Two drive shafts bring power to a robot's wrist, and each ends in one of these pinions. Along the pinion, from a common zero, its neighbours are: a sliding sleeve with a 20 × 1 spline of 18 teeth, from −10 to 15 mm; ball bearings 20 × 42 × 12 at 30 and 54; a 63-tooth wheel of module 2, 18 wide, on an axis 81 mm away, from 105 to 123; and a 15 mm needle bearing from 128 to 140. An oil seal for a 25 mm track sits at 67 to 74 in one drive and at 91 to 98 in the other. One pinion must fit both places. The drive is limited to 10 N·m at its peak and the shaft turns at up to 6,900 rpm. The wrist must slide off the drive shafts for repair. 2,000 pinions a year.

Everything sits on one solid piece of case-hardened 16MnCr5, with the spline and the teeth both hobbed. A centre distance of 81 leaves 18 teeth against the wheel's 63.

The teeth are 20 wide, so they cover the wheel with 1 mm over at each side. At 10 N·m the tooth force is 560 N, or about 50 MPa of bending. The teeth stand well ahead of the ball bearings, so a ground 15 mm journal beyond them runs in the needle bearing and the gear is held on both sides.

The seal's track runs at 25 mm from 66 to 104. That length serves both seal positions, and being thinner than the gear's root it also lets the hob run out.

Behind the bearings come a circlip groove, a 15 mm neck where the spline's hob runs out, and the spline that lets the wrist slide off. Full 20° gear teeth with a 15.5 mm root would rattle in the sleeve with about 0.3 mm of play. So the spline is DIN 5480 W 20 × 1 × 18, with 30° stub teeth and a 17.7 mm root, cut with a hob for that profile. Its teeth are thinned by 0.04 mm, so that they slide.

CAD program (build123d, mm):

```python
"""Wrist pinion."""

import math
from typing import NamedTuple
from build123d import *

class Round(NamedTuple):
    """A turned shape from z = start: steps of (diameter, up to z), outside and inside."""
    start: float
    outside: list
    inside: list = []
    edge: float = 0.5


CIRCLIP = {10: (9.6, 13.5, 1), 15: (14.3, 18, 1), 20: (19, 22.5, 1.2), 30: (28.6, 36, 1.5)}  # DIN 471 by shaft: groove, outside, thickness
BACKLASH = 0.1
SNUG = 0.012
WRIST_MODULE = 2
WRIST_PINION = 18
NEEDLE_BEARING = (15, 21, 12)
PINION_TEETH = (104, 124)
WRIST_PINION_SEAL = (25, 47, 7)
SPLINE, SPLINE_TEETH, SPLINE_TIP, SPLINE_NECK = (1, 18), (-10, 15), 19.8, (15, 26)  # module, teeth; from, to. DIN 5480 W 20 x 1 x 18
SPLINE_PROFILE = (0.04 - 2 * 0.45 * math.tan(math.radians(30)), 30, 0.15)  # backlash, angle, depth. The profile shift of 0.45 thickens the teeth, and 0.04 lets them slide
WRIST_PINION_SHAPE = Round(SPLINE_TEETH[0], [(SPLINE_TIP, SPLINE_TEETH[1]), SPLINE_NECK, (20 + SNUG, 28.7), (CIRCLIP[20][0], 30), (20 + SNUG, 66), (WRIST_PINION_SEAL[0], PINION_TEETH[0]),
                                             (WRIST_MODULE * (WRIST_PINION + 2), PINION_TEETH[1]), (NEEDLE_BEARING[0], 140)])  # the needles' track is h5


def outline(corners, radius=0):
    with BuildSketch() as sketch:
        add(Face(Wire.make_polygon(corners if sum(a[0] * b[1] - a[1] * b[0] for a, b in zip(corners, [*corners[1:], corners[0]])) > 0 else corners[::-1])))
        if radius:
            fillet(sketch.vertices(), radius)
    return sketch.sketch


def polar(radius, angle):
    return Vector(radius * math.cos(angle), radius * math.sin(angle))


def tooth_half_angle(module, teeth, radius, backlash, angle=20):
    """Of an involute tooth with this pressure angle."""
    pitch = module * teeth / 2
    roll = [math.acos(min(pitch * math.cos(math.radians(angle)) / r, 1)) for r in (pitch, radius)]
    return (math.pi * module / 2 - backlash) / (2 * pitch) + math.tan(roll[0]) - roll[0] - math.tan(roll[1]) + roll[1]


def tooth_outline(module, teeth, backlash, angle=20, depth=1.25):
    """With a tooth on +x. depth: from the pitch circle to the root, in modules."""
    pitch = module * teeth / 2
    root, tip = pitch - depth * module, pitch + 1.1 * module
    foot = max(root, pitch * math.cos(math.radians(angle)))
    radii, edges = [foot + (tip - foot) * k / 4 for k in range(5)], []
    halves = [tooth_half_angle(module, teeth, r, backlash, angle) for r in radii]
    for middle in (2 * math.pi * k / teeth for k in range(teeth)):
        for side in (-1, 1):
            edges.append(Edge.make_spline([polar(r, middle + side * h) for r, h in zip(radii, halves)]))
            if root < foot:
                edges.append(Edge.make_line(polar(root, middle + side * halves[0]), polar(foot, middle + side * halves[0])))
        edges.append(Edge.make_line(polar(tip, middle - halves[-1]), polar(tip, middle + halves[-1])))
        edges.append(Edge.make_three_point_arc(*(polar(root, middle + a) for a in (halves[0], math.pi / teeth, 2 * math.pi / teeth - halves[0]))))
    return Wire(edges)


def tooth_gaps(module, teeth, backlash=BACKLASH, *form):
    """What a hob takes from a blank."""
    return Face(Wire.make_circle(module * (teeth / 2 + 2.1)), [tooth_outline(module, teeth, backlash, *form)])


def prism(sketch, start, end, at=Plane.XY, mode=Mode.ADD):
    extrude(at.offset(start) * sketch, end - start, dir=at.z_dir, mode=mode)


def spin(profile, at=Plane.XY, mode=Mode.ADD, radius=0):
    """Revolves corners (diameter, z) about the plane's normal; radius rounds those off the axis."""
    with BuildSketch() as half:
        add(outline([(d / 2, z) for d, z in profile]))
        if radius:
            fillet(half.vertices().filter_by(lambda v: v.X > 0.01), radius)
    revolve(Location(at) * Location(Plane.XZ) * half.sketch, Axis(at.origin, at.z_dir), mode=mode)


def contour(shape, inside=False):
    """The corners (diameter, z) of a turned shape's outside or inside. Edges are chamfered, but for those of narrow grooves."""
    steps = (shape.inside or [(0, shape.outside[-1][1])]) if inside else shape.outside
    sign, corners = -1 if inside else 1, []
    spans = [(d, a, b) for (d, b), a in zip(steps, [shape.start, *(z for _, z in steps)])]
    for k, (d, start, end) in enumerate(spans):
        for z, way in ((start, 1), (end, -1)):
            beside = spans[k - way] if 0 <= k - way < len(spans) else None
            groove = beside and 0 < k - way < len(spans) - 1 and beside[2] - beside[1] < 25 and sign * spans[k - 2 * way][0] > sign * beside[0]
            broken = d and (not beside or not groove and sign * (d - beside[0]) > 2.5 * shape.edge)
            corners += [(d - sign * 2 * shape.edge, z), (d, z + way * shape.edge)][::way] if broken else [(d, z)]
    return corners


def turn(shape):
    spin(contour(shape) + contour(shape, inside=True)[::-1])


def hob(module, teeth, start, end, *profile):
    prism(tooth_gaps(module, teeth, *profile), start, end, mode=Mode.SUBTRACT)


with BuildPart() as pinion:
    turn(WRIST_PINION_SHAPE)
    hob(*SPLINE, *SPLINE_TEETH, *SPLINE_PROFILE)
    hob(WRIST_MODULE, WRIST_PINION, *PINION_TEETH)

result = pinion.part
```
